This is the moving top of one axis in a three-axis positioning stage. It rolls on a fixed base and carries the next axis or the payload. Datum: middle of the base's underside, x along the travel, z up.

- Base: rails reach y = ±11.95 and z = 14; the flange beside them tops out at z = 7.
- Travel: ±6.5 mm from the middle of the base.
- Balls: two rows of 3 mm balls at y = ±12.6, z = 11, touching at 45°. Each row has eight at 4.2 mm pitch and moves half as far as the table.
- Drive nut: flat top at z = 16, 24 × 13 mm, M2 threads at (±7.5, ±4). Its ball screw, 6 mm in diameter, runs under the plate at y = 0, z = 11; it doesn't travel with the table, and its tip stands at x = 19.5.
- Mounted on top, at z = 20: a 40 mm square piece, with M3 screws at the corners and side middles of a 32 mm square, and 3 mm dowels at (2, ±9.5).
- Sides, y = ±20: M2 screws at x = ±6.5, z = 16.6.
- Ends, x = ±20: M2.5 screws at y = ±16.2, z = 11, whose heads retain the balls.
- Load: 61 N down with 5 N·m tilting.
- 450 a year, dry laboratory.

The balls run directly on this piece, so it needs a hard surface: 100Cr6, milled soft, hardened to 58 HRC, then ground. Nickel keeps rust off the rest.

The section is an upside-down channel. Its 4 mm plate lies between the nut at z = 16 and the mounting face at z = 20. The skirts start at z = 7.5, which leaves 0.5 mm over the flange, and stand 1.3 mm off the rails.

Each groove is a gothic arch of 1.56 mm radius, so a ball touches two flanks and resists load both up and down. A narrow gutter behind it holds grease and frees the tip of the grinding wheel. Tapered ends let the balls roll in.

Four counterbores, 2.2 mm deep, sink the M2 heads below the face and leave 1.8 mm of steel under them. The M3 holes over the skirts are blind. The two on the centre line go through the plate, because 4 mm is too thin for a blind thread.

The part in build123d (millimetres):

```python
"""Table."""

import math
from build123d import *

PITCH = {1.6: 0.35, 2: 0.4, 2.5: 0.45, 3: 0.5, 4: 0.7}
CLEAR = {1.6: 1.8, 2: 2.2, 2.5: 2.9, 3: 3.5}
EDGE = 0.3
MOUTH = 0.15  # chamfer of a tapped hole
ROOT_R = 0.5  # inside corners of hardened pieces
SIZE = 40
HALF = SIZE / 2
HEIGHT = 20
AXIS_Z = 11
GRID = 32  # hole square of base and table
SKIRT_Z = 7.5
CEILING_Z = 16
GRID_DEEP = 5
TAP_DEEP = 4  # blind M2 and M2.5 threads
TABLE_SIDE_X, TABLE_SIDE_Z = 6.5, 16.6
DOWEL_D, DOWEL_OFF, DOWEL_PITCH = 3, 2, 19  # two dowels square each axis to the one beneath
PIN_L = 6
BALL_D = 3  # the grade is picked to the measured grooves, for 2 to 3 microns of preload
ROW_Y = 12.6
GUIDE_GAP = 1.3
ARCH_R, CONTACT_ANGLE = 1.56, 45  # gothic arch: two flanks of 0.52 ball diameters
ARCH_BACK = (ARCH_R - BALL_D / 2) * math.cos(math.radians(CONTACT_ANGLE))  # from the ball's centre to a flank's
ARCH_RISE = (ARCH_R - BALL_D / 2) * math.sin(math.radians(CONTACT_ANGLE))
GUTTER_W, GUTTER_REACH = 0.6, 1.7  # holds grease and frees the wheel's tip
RAMP_D, RAMP_L = 3.3, 2  # ground lead-in at each end of a groove, beyond the balls' working run
SKIRT_Y = ROW_Y + GUIDE_GAP / 2
TABLE_END_Y = ROW_Y + 3.6
BLOCK_PITCH_X, BLOCK_PITCH_Y = 15, 8
BLOCK_SEAT_D, BLOCK_SEAT_DEEP = 4.5, 2.2
DOWN = (Align.CENTER, Align.CENTER, Align.MAX)
BOTH = (-1, 1)


def facing_x(way, x, y=0, z=AXIS_Z):
    """A place whose z points along +x or -x."""
    return Plane((x, y, z), x_dir=(0, way, 0), z_dir=(way, 0, 0)).location


def facing_y(way, x, y, z):
    """A place on the +y or -y side whose z points outward."""
    return Plane((x, way * y, z), x_dir=(1, 0, 0), z_dir=(0, way, 0)).location


def corners(a, b):
    return [(i * a / 2, j * b / 2) for i in BOTH for j in BOTH]


def span(u0, u1, v0, v1, radius=0, mode=Mode.ADD):
    """A rectangle of the open sketch, by its edges."""
    with Locations(((u0 + u1) / 2, (v0 + v1) / 2)):
        if radius:
            RectangleRounded(abs(u1 - u0), abs(v1 - v0), radius, mode=mode)
        else:
            Rectangle(abs(u1 - u0), abs(v1 - v0), mode=mode)


def bore(d, depth, mouth=0):
    """A hole down from each open location, with a lead-in."""
    Cylinder(d / 2, depth, align=DOWN, mode=Mode.SUBTRACT)
    if mouth:
        Cone(d / 2, d / 2 + mouth, mouth, align=DOWN, mode=Mode.SUBTRACT)


def pilot_depth(d, depth):
    return depth + 1.6 * PITCH[d]


def tapped(d, depth, blind=True):
    bore(d, depth, MOUTH)
    if blind:
        bore(d - PITCH[d], pilot_depth(d, depth))


def grooves(way):
    """Cuts both raceways; way is -1 where they point inward (base), 1 outward (table)."""
    for j in BOTH:
        with BuildSketch(Plane.YZ, mode=Mode.PRIVATE) as section:
            for k, mode in zip(BOTH, (Mode.ADD, Mode.INTERSECT)):
                with Locations((j * (ROW_Y - way * ARCH_BACK), AXIS_Z + k * ARCH_RISE)):
                    Circle(ARCH_R, mode=mode)
            span(j * ROW_Y, j * (ROW_Y + way * GUTTER_REACH), AXIS_Z - GUTTER_W / 2, AXIS_Z + GUTTER_W / 2)
        extrude(section.sketch, amount=HALF, both=True, mode=Mode.SUBTRACT)
    with Locations(*[facing_x(i, i * HALF, j * ROW_Y) for i in BOTH for j in BOTH]):
        Cone(BALL_D - RAMP_D / 2, RAMP_D / 2, 2 * RAMP_L, align=DOWN, mode=Mode.SUBTRACT)


BASE_HOLES = corners(GRID, GRID)
TABLE_THROUGH = [(i * GRID / 2, 0) for i in BOTH]  # beyond the nut's ends; a screw of GRID_DEEP stays 1 off the ball screw
TABLE_BLIND = BASE_HOLES + [(0, j * GRID / 2) for j in BOTH]
BLOCK_HOLES = corners(BLOCK_PITCH_X, BLOCK_PITCH_Y)
TABLE_DOWELS = [(DOWEL_OFF, j * DOWEL_PITCH / 2) for j in BOTH]
TABLE_ENDS = [facing_x(i, i * HALF, j * TABLE_END_Y) for i in BOTH for j in BOTH]

with BuildPart() as table:
    with BuildSketch(Plane.YZ):
        span(-HALF, HALF, SKIRT_Z, HEIGHT)
        span(-SKIRT_Y, SKIRT_Y, 0, CEILING_Z, ROOT_R, Mode.SUBTRACT)
    extrude(amount=HALF, both=True)
    chamfer(table.edges().group_by(Axis.Z)[-1], EDGE)
    grooves(1)
    with Locations(*[(x, y, HEIGHT) for x, y in TABLE_BLIND]):
        tapped(3, GRID_DEEP)
    with Locations(*[(x, y, HEIGHT) for x, y in TABLE_THROUGH]):
        tapped(3, HEIGHT - CEILING_Z, blind=False)
    with Locations(*[(x, y, HEIGHT) for x, y in BLOCK_HOLES]):
        bore(CLEAR[2], HEIGHT - CEILING_Z)
        bore(BLOCK_SEAT_D, BLOCK_SEAT_DEEP)
    with Locations(*[(x, y, HEIGHT) for x, y in TABLE_DOWELS]):
        bore(DOWEL_D, PIN_L / 2, MOUTH)  # H7
    with Locations(*TABLE_ENDS):
        tapped(2.5, TAP_DEEP)
    with Locations(*[facing_y(j, i * TABLE_SIDE_X, HALF, TABLE_SIDE_Z) for i in BOTH for j in BOTH]):
        tapped(2, TAP_DEEP)

result = table.part
```
